The left aileron is made in two halves, glued end to end at x 313.5. This is the inboard one.

Datum: hinge axis at the panel's inboard end; x outboard, y aft, z up, mm. The underside is flat at z −5. The top at the hinge falls from z 14 at x 0 to z 9 at the joint; the trailing edge runs from y 85 to y 62.

Hinges: a bushed rib at x 0 to 3, its bush's flange standing 0.8 proud on the outboard face, taking a headed pin Ø3 × 16 that must be removable from below, and a rib at x 312 to 315 whose pin sits in the other half and pokes 1.6 into ours. A Ø4 dowel aligns the halves at y 11, z −1.

A 2 mm lever plate is bonded in at x 293.5; its rod pushes with up to 51 N. Travel ±20°.

Lowered, the aileron meets the plane of a rotor Ø660 with its axis at x −28, y 410. They must never touch. Ten a year.

A tapered hollow with a hinge pocket inside suits powder printing in PA12. The skin is 0.9 mm, with walls of 2 mm at the inboard end and beside the middle rib, 4.7 at the glued joint, and 1.85 on each side of the lever's slot, where the 51 N comes in. The dowel's 4.3 bore runs on through the outboard one of these and gives the dowel no stop, so it is glued in with 10 mm showing.

The nose is round about the hinge axis, so the gap to the wing stays narrow through ±20°. The inboard end stands 3 mm off its rib, leaving 2.2 beside the bush's flange for print scatter and heat. At the middle rib the gap is 1.2, so that hinge locates the aileron.

The pin is laid into a pocket from below and pushed home into the rib. A small screw behind its head keeps it there without glue, so the aileron can come off. A 4.5 hole clears the tip of the other half's pin.

The rear inboard corner is cropped to a 345 radius about the rotor's axis, 15 mm clear of the blades. Powder leaves by 7 mm holes in the nose, hidden in the hinge gap.

The model, in CadQuery:

```python
"""Aileron inner left.

Here y runs from the wing's leading edge and z from its flat underside, so the hinge axis, the brief's datum, lies at y 240, z 5."""

import math
import cadquery as cq

SPAN = 3000
BOOM_X, BOOM_Z = 605, 321
REAR_ROTOR_Y = 625
WING_Y, WING_Z, CHORD = -25, 324.5, 325
INCIDENCE, DIHEDRAL = 2.5, 1.8
SADDLE_HALF, TIP_LENGTH = 28, 240
TAIL_THICK, TAIL_SLOPE = 15, 34
APEX_Z = BOOM_Z + BOOM_X * math.tan(math.radians(TAIL_SLOPE))
PRINT_WALL = 1.2
SURFACE_WALL = 0.9
END_WALL = 2
RIB = 3
BOND = 0.15
NOSE_HEIGHT, CAMBER, EDGE = 0.03, 0.21, 1.2
TIP_NOSE, TIP_TAIL = 58, 280
LENGTH = SPAN / 2 - TIP_LENGTH - BOOM_X - SADDLE_HALF
HINGE, PIN_Z = 240, 5
DOWEL_D, DOWEL_L, DOWEL_AFT, DOWEL_DROP = 4, 20, 11, 1
WEB_AHEAD = 18
KNUCKLE_R, SURFACE_GAP, END_GAP, ROTOR_CLEAR, POWDER_D, POWDER_PITCH = 4.5, 1.2, 3, 15, 7, 55
HINGE_PIN_D = 3
HINGE_PIN_L = 16
PIN_SEAT = 9
PIN_POCKET_W = 5.4
PIN_POCKET_L = 18.5
KEEPER_BACK = 3.3
KEEPER_PILOT_D, KEEPER_PILOT_L = 1.7, 6.8
BUSH_BORE = 3.05
HORN_INBOARD = 20
HORN_T = 2
HORN_TAIL = 22
ROTOR_R = 330

WING = cq.Location((0, WING_Y, WING_Z), (1, 0, 0), -INCIDENCE)
PLACE = WING * cq.Location((BOOM_X + SADDLE_HALF, 0, 0), (0, 1, 0), -DIHEDRAL)


def wing_foil(u, chord):
    """Height over the flat underside at the share u of the chord."""
    return chord * (1 - u) * (NOSE_HEIGHT + CAMBER * math.sqrt(u)) + EDGE * u


def block(x0, x1, y0, y1, z0, z1):
    return cq.Workplane(origin=(x0, y0, z0)).box(x1 - x0, y1 - y0, z1 - z0, centered=False)


def edges_at(x):
    """Leading and trailing edge of the panel at x."""
    return TIP_NOSE * x / LENGTH, CHORD + (TIP_TAIL - CHORD) * x / LENGTH


def height(x, y):
    nose, tail = edges_at(x)
    return wing_foil((y - nose) / (tail - nose), tail - nose)


def surface_section(x, inset):
    """A control surface's section: its nose is round about the hinge, so the gaps to the skins stay narrow."""
    tail = edges_at(x)[1]
    end = tail - (tail - HINGE) / 7 if inset else tail
    big, small = height(x, HINGE) - PIN_Z - inset, PIN_Z - inset

    def polar(r, a):
        return HINGE + r * math.cos(math.radians(a)), PIN_Z + r * math.sin(math.radians(a))

    top = [(y, height(x, y) - inset) for y in (HINGE, (HINGE + end) / 2, end)]
    return (
        cq.Workplane("YZ", origin=(x, 0, 0))
        .spline(top, parameters=[0, 1, 2])
        .lineTo(end, inset)
        .lineTo(*polar(small, 270))
        .threePointArc(polar(small, 230), polar(small, 190))
        .lineTo(*polar(big, 135 - 5 * inset))
        .threePointArc(polar(big, 110), top[0])
        .close()
        .val()
    )


def span(x0, x1, inset):
    sections = [surface_section(x, inset) for x in (x0, x1)]
    return cq.Workplane(obj=cq.Solid.makeLoft(sections, True))


def rotor_room(more=0):
    """Lowered, flap and aileron pass through the rear rotor's plane, so their corners are cropped clear of its disc"""
    disc = cq.Workplane(origin=(BOOM_X, REAR_ROTOR_Y, 0)).circle(ROTOR_R + ROTOR_CLEAR + more).extrude(APEX_Z)
    return cq.Workplane(obj=disc.val().moved(PLACE.inverse))


mid, end, notch = LENGTH / 2, RIB + END_GAP, RIB / 2 + SURFACE_GAP
horn_x = mid - HORN_INBOARD
cheek = HORN_T / 2 + END_WALL
cells = [(end + END_WALL, horn_x - cheek), (horn_x + cheek, mid - notch - END_WALL)]

# Where the head of the hinge pin bears, and the screw behind it
seat_x = end + PIN_SEAT
keeper_x = seat_x + KEEPER_BACK
pocket = PIN_POCKET_W / 2
wall = pocket + PRINT_WALL
knuckle = block(
    end, seat_x + PIN_POCKET_L + PRINT_WALL, HINGE - wall, HINGE + wall, PIN_Z - 10, PIN_Z + wall
).union(cq.Workplane(origin=(keeper_x, HINGE, PIN_Z)).circle(5.5 / 2).extrude(9))

result = span(end, mid, 0)
for a, b in cells:
    result = result.cut(span(a, b, SURFACE_WALL).cut(rotor_room(END_WALL)).cut(knuckle))

# Each hinge pin is laid in a pocket from below and pushed home dry; a screw behind its head keeps it there.
result = (
    result
    .cut(block(seat_x, seat_x + PIN_POCKET_L, HINGE - pocket, HINGE + pocket, PIN_Z - 10, PIN_Z + pocket))
    .cut(cq.Workplane("YZ", origin=(seat_x, HINGE, PIN_Z)).circle(BUSH_BORE / 2).extrude(-HINGE_PIN_L))
    .cut(cq.Workplane(origin=(keeper_x, HINGE, PIN_Z + pocket)).circle(KEEPER_PILOT_D / 2).extrude(KEEPER_PILOT_L))
)

# Room for the tip of a hinge pin that pokes through its rib into the next piece
result = result.cut(
    cq.Workplane("YZ", origin=(mid - notch, HINGE, PIN_Z)).circle((HINGE_PIN_D + 1.5) / 2).extrude(4, both=True)
)

# The powder is blown out through a row of holes in the nose, inside the hinge gap.
for a, b in cells:
    x = (a + b) / 2 if b - a > POWDER_PITCH else b - POWDER_D
    count = max(1, int((b - a - PIN_POCKET_L) / POWDER_PITCH))
    result = result.cut(
        cq.Workplane("XZ", origin=(x, HINGE, TAIL_THICK / 2))
        .rarray(POWDER_PITCH, POWDER_PITCH, count, 1)
        .circle(POWDER_D / 2)
        .extrude(WEB_AHEAD)
    )
result = result.cut(
    cq.Workplane("YZ", origin=(end, HINGE + DOWEL_AFT + 2, PIN_Z))
    .slot2D(14, POWDER_D - 1)
    .extrude(END_WALL + 1, both=True)
)

result = result.cut(rotor_room())
result = result.cut(block(mid - notch, mid + notch, 0, HINGE + KNUCKLE_R + 2, -1, 30))
result = result.cut(
    cq.Workplane("YZ", origin=(mid, HINGE + DOWEL_AFT, PIN_Z - DOWEL_DROP))
    .circle(DOWEL_D / 2 + BOND)
    .extrude(DOWEL_L, both=True)
)
result = result.cut(
    cq.Workplane("YZ", origin=(horn_x, HINGE, PIN_Z))
    .polyline([(-10, -10), (HORN_TAIL + BOND, -10), (HORN_TAIL + BOND, 1 + BOND), (1, 4 + BOND), (-10, 4 + BOND)])
    .close()
    .extrude(HORN_T / 2 + BOND, both=True)
)
```
